- Frames a service hatch in a robot's painted roof, over fuses and plugs. Spilt drinks must stay out.
- Datum: centre of the hatch, on the roof's underside; x across, y to the back, z up.
- Roof: 3 mm ABS. Its opening is 168 x 68, corner radius 10.
- Lid: flat, 3 mm thick, 163.8 x 63.8, with 4.5 mm holes at x ±75, y 0 for M4 x 10 screws. It must lie flush with the roof.
- A hand tool needs at least 120 x 50 of clear opening.
- Room below the roof: 30 mm, but only as far back as y = 39.5. There a steel cross tube begins, 1 mm under the roof.
- Opened now and then for a fuse; the screws must stand repeated use.
- White, to match the roof. Forty a year.

A 3 mm roof can hold neither a flush lid nor a thread, so the frame supplies ledge, seal and screw seats. It's glued under the roof by a flange that reaches 4.5 mm past the opening all round.

A 1.5 mm lip stands up in the opening, level with the roof's top. It places the frame and hides the cut edge. The lid drops inside it with 0.4 mm round it, onto a ledge at the roof's underside.

A groove in the ledge, 3 wide and 2 deep, takes 3 mm foam cord, squeezed by 1 mm under the lid. Inside it the opening is 125 x 54. The screws stand outside the seal, in 11 mm bosses for M4 heat-set inserts, which outlast threads in nylon. The bosses reach 12 mm down.

It's printed in PA12 and sprayed white; at this number no mould would pay.

CAD program (build123d, mm):

```python
"""Hatch frame."""

import math
from build123d import *

CUT = Mode.SUBTRACT
WALL = 3
BOND = 0.2  # glue line
FOAM, FOAM_GROOVE = 3, 2  # square foam seals, and the depth of their grooves
INSERT_D, INSERT_L = 5, 8  # M4 heat-set inserts
HATCH = (84, 34, 10)
HATCH_LIP = 1.7
HATCH_SEAL = (67, 31.3, 7)
HATCH_SCREWS = [(-75, 0), (75, 0)]


def rod(start, way, d, length):
    return Solid.make_cylinder(d / 2, length, Plane(start, z_dir=way))


def holes(points, d, z0=-200, z1=200):
    """Holes along z in the piece that is being built."""
    add([rod((x, y, z0), (0, 0, 1), d, z1 - z0) for x, y in points], mode=CUT)


def rounded_outline(corners, z=0):
    """A closed outline through corners (x, y, radius)."""
    turns = []
    for k, (x, y, r) in enumerate(corners):
        p, r = Vector(x, y, z), abs(r)
        a, b = ((Vector(*corners[i % len(corners)][:2], z) - p).normalized() for i in (k - 1, k + 1))
        half = math.radians(a.get_angle(b)) / 2
        turns.append((p + a * (r / math.tan(half)), p + (a + b).normalized() * (r / math.sin(half) - r), p + b * (r / math.tan(half))))
    edges = []
    for (_, _, r), turn, after in zip(corners, turns, turns[1:] + turns[:1]):
        edges += ([Edge.make_three_point_arc(*turn)] if r else []) + [Edge.make_line(turn[2], after[0])]
    return Wire(edges)


def rounded_box(dx, dy, r, z=0):
    return rounded_outline([(-dx, -dy, r), (dx, -dy, r), (dx, dy, r), (-dx, dy, r)], z)


def inset_box(size, by, z=0):
    dx, dy, r = size
    return rounded_box(dx - by, dy - by, r - by, z)


def prism(outline, plane, start, end):
    return Solid.extrude(plane.offset(start) * Face(outline), plane.z_dir * (end - start))


def foam_loop(size, z0, z1):
    return prism(rounded_box(*size), Plane.XY, z0, z1).cut(prism(inset_box(size, FOAM), Plane.XY, z0, z1))


with BuildPart() as rim:
    add(prism(inset_box(HATCH, -4.5), Plane.XY, -5, -BOND))
    add(prism(inset_box(HATCH, BOND), Plane.XY, -1, WALL))
    add([rod((x, y, -1), (0, 0, -1), 11, INSERT_L + 3) for x, y in HATCH_SCREWS])
    add([prism(inset_box(HATCH, HATCH_LIP), Plane.XY, 0, WALL), prism(inset_box(HATCH_SEAL, FOAM + 1.3), Plane.XY, -5, 0), foam_loop(HATCH_SEAL, -FOAM_GROOVE, 0)], mode=CUT)
    holes(HATCH_SCREWS, INSERT_D, -INSERT_L - 2, 0)

result = rim.part
```
